This part of a laboratory chiller catches water spilt in filling and leads it to a drain hose, away from mains parts. Heights count from the top of the tank's lagging, distances from its neck's axis.

- Neck: HDPE, 53 mm across, plain up to 8 mm, threaded above. Its cap, 61 mm across, is turned by hand.
- Cover: underside at 27.8 mm, with a 100 mm hole on the axis. Foam under the tank lets this height vary. The cover is lowered 10 mm behind its place, then slides forward on to its studs.
- Drain hose: 9.5 mm bore, 15 mm outside. It runs level to the rear, axis at 7 mm, and starts 56 mm behind the neck's axis. A 19 mm round groove in the lagging follows it.
- A nut and screw under the cover begin 59 mm behind the axis and hang down to 22 mm.
- Nothing may leak at neck or cover.
- Water or 30% glycol, 10 to 35 °C.
- 1,000 a year.

Two joints must stay tight, at the neck and under the cover, while the height between them varies. One soft cup seals both without screws or loose seals. It is moulded in EPDM, which withstands water and glycol, with 2 mm walls.

- **Neck:** the floor's 52 mm hole stretches 2% over the 53 mm neck and grips its plain part.
- **Lip:** it stands 28.6 mm high, so the cover presses it down by 0.8 mm. Its last 8.6 mm flare outward, so it yields by bending. Its top has an outer radius of 57 mm, so unpressed it stops 2 mm before the nut. Pressed, it swings out by about 1.4 mm and still clears the nut by 0.6 mm. A top of 58.5 mm would clear the nut only unpressed: pressed, it would swing out by about 1.1 mm and run 0.6 mm into the nut. As the cover slides forward, the rear edge of its hole starts outside the lip, catches it and folds it inward. The fitter must then reach through the hole and tuck the lip back under the cover with a finger, or the joint leaks there.
- **Wall:** its inner radius is 50.5 mm at the floor, just outside the cover's hole, so drips from the hole's edge fall into the cup. 
- **Spout:** the hose is glued into a socket 12 mm deep. The passage starts 0.25 mm above the floor, so hardly any water stays behind.

The cup widens upward to release its core. The spout's bore needs one side core.

The part in build123d (millimetres):

```python
"""Fill well."""

from build123d import *

X, Y, Z = Vector(1, 0, 0), Vector(0, 1, 0), Vector(0, 0, 1)
CUT = Mode.SUBTRACT
HEIGHT = 559
SKIN = 1.2
DECK_Z = 348
FILL_HOLE = 100
FILL_Y = 165
FOAM = 6
NECK = (53, 3)
TANK_AT = Vector(-82, 148, DECK_Z + FOAM)
TANK = (134, 196, 170)
WELL_AT, WELL_WALL, WELL_GRIP, SPOUT, SPOUT_FLOOR, SPOUT_Z = Vector(TANK_AT.X, FILL_Y, TANK_AT.Z + TANK[2] + FOAM), 2, 1, (19, 68), 56, 7
HOSE = (9.5, 15)


def at(point, z=Z, x=None):
    """A place at a point, with its z axis along z."""
    return Location(Plane(point, x_dir=x or (Y if abs(z.X) > 0.9 else X), z_dir=z))


def rod(d, z0, z1, mode=Mode.ADD):
    with Locations((0, 0, (z0 + z1) / 2)):
        Cylinder(d / 2, abs(z1 - z0), mode=mode)


def well_body(inset=0):
    r, high = FILL_HOLE / 2 + 0.5 + WELL_WALL - inset, HEIGHT - SKIN - WELL_AT.Z + 0.8
    with BuildPart() as body:
        with BuildSketch(Plane.XZ):
            Polygon((0, inset), (r, inset), (r + 0.5, 20), (r + 4.5, high), (0, high), align=None)
        revolve(axis=Axis.Z)
        if not inset:
            with Locations(at((0, 0, SPOUT_Z), Y)):
                rod(SPOUT[0], FILL_HOLE / 2 - 4, SPOUT[1])
    return body.part


def spout_bore():
    with BuildPart() as bore:
        with Locations(at((0, 0, SPOUT_Z), Y)):
            rod(HOSE[0], FILL_HOLE / 2 - 2, SPOUT[1])
            rod(HOSE[1], SPOUT_FLOOR, SPOUT[1])
    return bore.part


with BuildPart() as well:
    add(well_body())
    add(well_body(WELL_WALL), mode=CUT)
    add(spout_bore(), mode=CUT)
    rod(NECK[0] - WELL_GRIP, 0, WELL_WALL, CUT)

result = well.part
```
